Two struts lift the rear hatch of a delivery vehicle, and each end turns on a pivot held to a 6 mm aluminium plate by an M8 bolt. The strut's eye is 14 mm wide and 20 mm across, with a 12.1 mm bore, and its middle plane must stand 13 mm off the plate's face. A washer of 16 mm diameter closes the outer end. The pivot takes up to 580 N across its axis while the eye swings, several times an hour, for years. The eye must stay free to turn when the bolt is fully tight. Damp and some road salt reach it. Four per vehicle, so 800 a year.

If the eye ran on the bolt, 580 N at 13 mm would load its thread with some 280 MPa at every swing and work it loose. I put a turned sleeve round the bolt instead, with a collar that the bolt clamps to the plate. The collar is 20 mm wide, like the eye, and presses flat on the aluminium, so the clamping force carries the 7.5 N m.

The journal is 11.94 mm, a running fit in the 12.1 mm bore. The collar is 5.7 mm long and the whole sleeve 20.3 mm, so the eye has 14.6 mm between collar and washer. It floats by 0.6 mm however tight the bolt is.

With an 8.2 mm bore for the M8, the journal's wall is 1.9 mm. At the collar the strut's load bends it with about 33 MPa. The fully tight bolt, at some 16 kN for class 8.8, adds 270 MPa of compression there, and puts 380 MPa on the chamfered end under the washer. Cold-drawn C45 of this size yields at some 410 MPa, so it holds; normalised bar, at some 305 MPa, would give way at that end. Each sleeve is turned, drilled and parted from cold-drawn bar, with 0.4 mm chamfers, then zinc plated. The swinging eye rubs the zinc off the journal, and dry steel would then wear and rust there, so I have journal and bore packed with waterproof grease at assembly. At each service waterproof spray grease goes in at the eye's ends, where the 0.6 mm of float leaves it a gap, and the bolt stays tight.

The part in OpenSCAD (millimetres):

```openscad
// Strut sleeve.

$fn = 96;

JOURNAL_D = 12;
JOURNAL_PLAY = 0.06;  // the eye runs here in waterproof grease, as it rubs the zinc off
BOLT_BORE = 8.2;
LID_RIB_X = 326;
LID_RIB_T = 6;
STRUT_X = 345;
STRUT_EYE_W = 14;

RIB_OUT = LID_RIB_X + LID_RIB_T;
STRUT_SLEEVE = [20, STRUT_X - RIB_OUT - STRUT_EYE_W / 2 - 0.3, STRUT_X - RIB_OUT + STRUT_EYE_W / 2 + 0.3];

// A bolt clamps the collar to the plate, so that the journal's moment doesn't bend the bolt.
module sleeve(collar, step, length) {
    r = (JOURNAL_D - JOURNAL_PLAY) / 2;
    rotate_extrude()
        polygon([
            [BOLT_BORE / 2, length],
            [r - 0.4, length],
            [r, length - 0.4],
            [r, step],
            [collar / 2 - 0.4, step],
            [collar / 2, step - 0.4],
            [collar / 2, 0],
            [BOLT_BORE / 2, 0]
        ]);
}

sleeve(STRUT_SLEEVE[0], STRUT_SLEEVE[1], STRUT_SLEEVE[2]);
```
